- Houses the controller of a drone's cargo rack, hung under a flat plate. 300 a year.
- Datum: centre of the underside; y rearward, z up. The plate is at z = 29; lid and squeezed foam seal take the top 3 mm.
- Room: ±67 mm in x, ±55 mm in y, 5 mm below the datum. Only plugs and leads go beyond; at the sides they pass through a window in each truss, 24 mm wide and 12.5 mm high, centred on y = 0, z = 17.2.
- M3 screws go up into the plate at (±41.5, ±47).
- Board: 66 x 82 mm, holes at (±29, 7 ±37).
- Front: XT30 inlet, 10.2 x 5.2 x 10 mm, at x = -1, z = 13.5; USB-C socket, 9 x 3.4 mm, at x = -19.5, z = 12.5, under a rubber cover.
- M8 sockets at z = 17: two per side at y = ±6.5; four at the rear at x = ±8 and ±24.
- Two 28 x 8 mm antennas look down through the floor, ahead of the board.
- IP54, -25 to 55 °C. Plugs are pushed in hard. The foam is 1.5 mm thick and should be squeezed to 1 mm.

Antennas inside rule out a metal box. At 300 a year, a mould with side cores for ten openings on four walls is hard to repay, so the case is powder-printed in PA12.

It is 74 x 105 x 26 mm with 2.5 mm walls. The board stands on four posts at z = 6.5 mm, set back to leave floor for the antennas.

The power plug's push would load a glued joint. The inlet therefore sits in a sleeve with a shoulder behind it, and the shoulder takes the force. Both front connectors lie in recesses 1 mm deep, and the USB recess also holds the rubber cover.

Four outside ears carry the screws, so no screw hole opens into the sealed space. A 1 mm collar on each ear stops the lid when the foam has been squeezed from 1.5 to 1 mm.

The model, in FreeCAD:

```python
"""Control case."""

import math
import FreeCAD as App
import Part
from FreeCAD import Vector

CLEAR = {3: 3.4, 4: 4.3, 5: 5.3}
TAPPING_PILOT = 1.7
PLATE_Z = 209
CASE_W, CASE_L, CASE_Z, CASE_WALL, CASE_R = 74, 105, 180, 2.5, 2
LID_T = 2
EAR_T = 2.5
GASKET_GAP = 1
CASE_H = PLATE_Z - LID_T - GASKET_GAP - CASE_Z
CASE_SCREWS = [(x, y) for x in (-41.5, 41.5) for y in (-47, 47)]
INLET_X, INLET_Z, INLET, INLET_L = -1, 13.5, (10.2, 5.2), 10  # XT30
PORT_X = -19.5
PORT_Z = 12.5
PORT = (9, 3.4)
PORT_RECESS = 1
BOND = 0.2
PORT_RECESS_H = 6.8  # takes the 12.35 x 6.5 overmould of a USB Type-C plug
SIDE_OUTLETS, REAR_OUTLETS, OUTLET_Z = (-6.5, 6.5), (-24, 24, -8, 8), 17  # M8 sockets: hooks; at the rear also radar and aircraft
MAIN_Y = 7
MAIN_Z = 6.5
MAIN_HOLES = [(x, y) for x in (-29, 29) for y in (-37, 37)]
SOCKET_THREAD = 8


def outline(points):
    """A face through corners (u, v) or (u, v, radius)."""
    corners = []
    for before, here, after in zip(points[-1:] + points[:-1], points, points[1:] + points[:1]):
        p = Vector(here[0], here[1], 0)
        if len(here) == 2:
            corners.append([p])
            continue
        a = (Vector(before[0], before[1], 0) - p).normalize()
        b = (Vector(after[0], after[1], 0) - p).normalize()
        half, r = a.getAngle(b) / 2, here[2]
        middle = (a + b).normalize()
        corners.append([p + a * (r / math.tan(half)), p + middle * (r / math.sin(half) - r), p + b * (r / math.tan(half))])
    edges = []
    for corner, following in zip(corners, corners[1:] + corners[:1]):
        if len(corner) == 3:
            edges.append(Part.Arc(*corner).toShape())
        edges.append(Part.makeLine(corner[-1], following[0]))
    return Part.Face(Part.Wire(edges))


def level(z):
    """The level plane at z, facing up."""
    return App.Placement(Vector(0, 0, z), App.Rotation())


def depth(d):
    """The upright plane at y = -d, facing forward."""
    return App.Placement(Vector(0, -d, 0), App.Rotation(Vector(1, 0, 0), 90))


def extrude(plane, face, length):
    """A solid that stands on a plane, or goes into it if the length is negative."""
    solid = face.extrude(Vector(0, 0, length))
    solid.Placement = plane
    return solid


def rods(plane, points, d, length):
    """Cylinders that stand on a plane, or go into it if the length is negative."""
    way = plane.Rotation.multVec(Vector(0, 0, 1 if length > 0 else -1))
    return [Part.makeCylinder(d / 2, abs(length), plane.multVec(Vector(u, v, 0)), way) for u, v in points]


def box(u0, u1, v0, v1, r=None):
    return outline([(*p, r) if r else p for p in ((u0, v0), (u1, v0), (u1, v1), (u0, v1))])


def around(at, size, margin, r=None):
    u, v = size[0] / 2 + margin, size[1] / 2 + margin
    return box(at[0] - u, at[0] + u, at[1] - v, at[1] + v, r)


def case_plan(shrink=0):
    return box(-CASE_W / 2 + shrink, CASE_W / 2 - shrink, -CASE_L / 2 + shrink, CASE_L / 2 - shrink, CASE_R)


def case_ears():
    return [box(x - 6 + 2 * (x < 0), x + 4 + 2 * (x < 0), y - 3.5, y + 3.5, 1) for x, y in CASE_SCREWS]


def cover_outline():
    h = PORT_RECESS_H / 2
    return outline([(PORT_X + x, PORT_Z + z, 0.5) for x, z in ((-7, -h), (7, -h), (9, -1), (9, 1), (7, h), (-7, h))])


MAIN_BOSSES = [(x, MAIN_Y + y) for x, y in MAIN_HOLES]

case = extrude(level(0), case_plan(), CASE_H)
case = case.makeChamfer(1, [e for e in case.Edges if e.CenterOfMass.z < 0.01])
case = case.fuse([extrude(level(CASE_H), ear, -EAR_T) for ear in case_ears()])
case = case.fuse(rods(level(CASE_H), CASE_SCREWS, 6.4, GASKET_GAP))  # these limit the gasket's squeeze
case = case.cut(rods(level(CASE_H - EAR_T), CASE_SCREWS, CLEAR[3], EAR_T + GASKET_GAP))
case = case.cut(extrude(level(CASE_WALL), case_plan(CASE_WALL), CASE_H))
case = case.fuse(rods(level(MAIN_Z), MAIN_BOSSES, 5.5, CASE_WALL - MAIN_Z))
case = case.cut(rods(level(MAIN_Z), MAIN_BOSSES, TAPPING_PILOT, -5.4))
front = depth(CASE_L / 2)
case = case.cut(extrude(front, box(INLET_X - 7.5, INLET_X + 7.5, INLET_Z - 4.3, INLET_Z + 4.3, 1), -PORT_RECESS))
case = case.cut(extrude(front, cover_outline(), -PORT_RECESS))
inlet, seat = (INLET_X, INLET_Z), PORT_RECESS + INLET_L
case = case.fuse(extrude(depth(CASE_L / 2 - CASE_WALL), around(inlet, INLET, 1.7), -INLET_L))  # sleeve with a shoulder behind the inlet
for at, size, margin, deep in ((inlet, INLET, BOND, seat), (inlet, INLET, -1, seat + CASE_WALL), ((PORT_X, PORT_Z), PORT, BOND, CASE_WALL)):
    case = case.cut(extrude(front, around(at, size, margin), -deep))
side = App.Placement(Vector(CASE_W / 2, 0, 0), App.Rotation(Vector(1, 1, 1), 120))  # u along y, v along z
case = case.cut(rods(side, [(y, OUTLET_Z) for y in SIDE_OUTLETS], SOCKET_THREAD + 0.3, -CASE_W))
case = case.cut(rods(depth(-CASE_L / 2), [(x, OUTLET_Z) for x in REAR_OUTLETS], SOCKET_THREAD + 0.3, CASE_WALL))

result = case.removeSplitter()
Part.show(result)
```
